- Water manifold along the top of a brush housing. Datum: the housing's middle, with y along the brush. The housing ends at ±632 mm.
- Five fan nozzles, G1/8 with 7 mm of thread, at y = 0, ±254 and ±508, aimed at the wall and 35 degrees down.
- Feed elbow, G1/8, upright at y = 60.
- Four clips, 15 mm wide, at ±190 and ±570 mm, for 21.3 mm pipe.
- Glued end fittings take 21.3 mm pipe 18 mm deep. The closed one, 3 mm thick beyond the pipe, must stay within the housing at +y. The other carries a shut-off valve and must stand wholly beyond the housing at -y.
- 1.8 l/min of water with detergent, at up to 10 bar.
- Outdoors. 50 a year.

Clips and fittings call for 21.3 mm pipe, which is standard half-inch size. I choose PVC, which doesn't corrode in detergent and can be glued to its fittings.

The nozzles decide the wall. Threading them straight into the pipe saves five tees, but needs depth: the heavy schedule 80 wall of 3.7 mm gives four turns of G1/8. Pressure hardly matters, as 10 bar on the 13.9 mm bore makes 1.0 x 13.9 / (2 x 3.7) = 1.9 MPa.

The pipe runs from y = -676 to 620. At the closed end the cap finishes at 623, inside the housing. At the other, the fitting's socket begins at -658, 26 mm clear of it.

Sawing to length and one drilling and tapping jig make the piece. The jig fixes the 125 degrees between the nozzle row and the upright feed port.

CAD program (OpenSCAD, mm):

```openscad
// Spray bar. The origin is on the pipe's axis, with y = 0 at the housing's middle; x points at the wall and z up.

$fn = 96;
eps = 0.01;

G18 = 9.73;
BAR_D = 21.3;
BAR_WALL = 3.7;
BAR_NEAR = -676;
BAR_FAR = 620;
NOZZLE_Y = [-508 : 254 : 508];
NOZZLE_DIP = 35;
FEED_Y = 60;

// A rod of diameter d along the y axis, from y0 to y1.
module rod(d, y0, y1) {
    translate([0, y0, 0])
        rotate([-90, 0, 0])
            cylinder(d = d, h = y1 - y0);
}

difference() {
    rod(BAR_D, BAR_NEAR, BAR_FAR);
    rod(BAR_D - 2 * BAR_WALL, BAR_NEAR - eps, BAR_FAR + eps);

    for (y = NOZZLE_Y)
        translate([0, y, 0])
            rotate([0, 90 + NOZZLE_DIP, 0])
                cylinder(d = G18, h = BAR_D);

    translate([0, FEED_Y, 0])
        cylinder(d = G18, h = BAR_D);
}
```
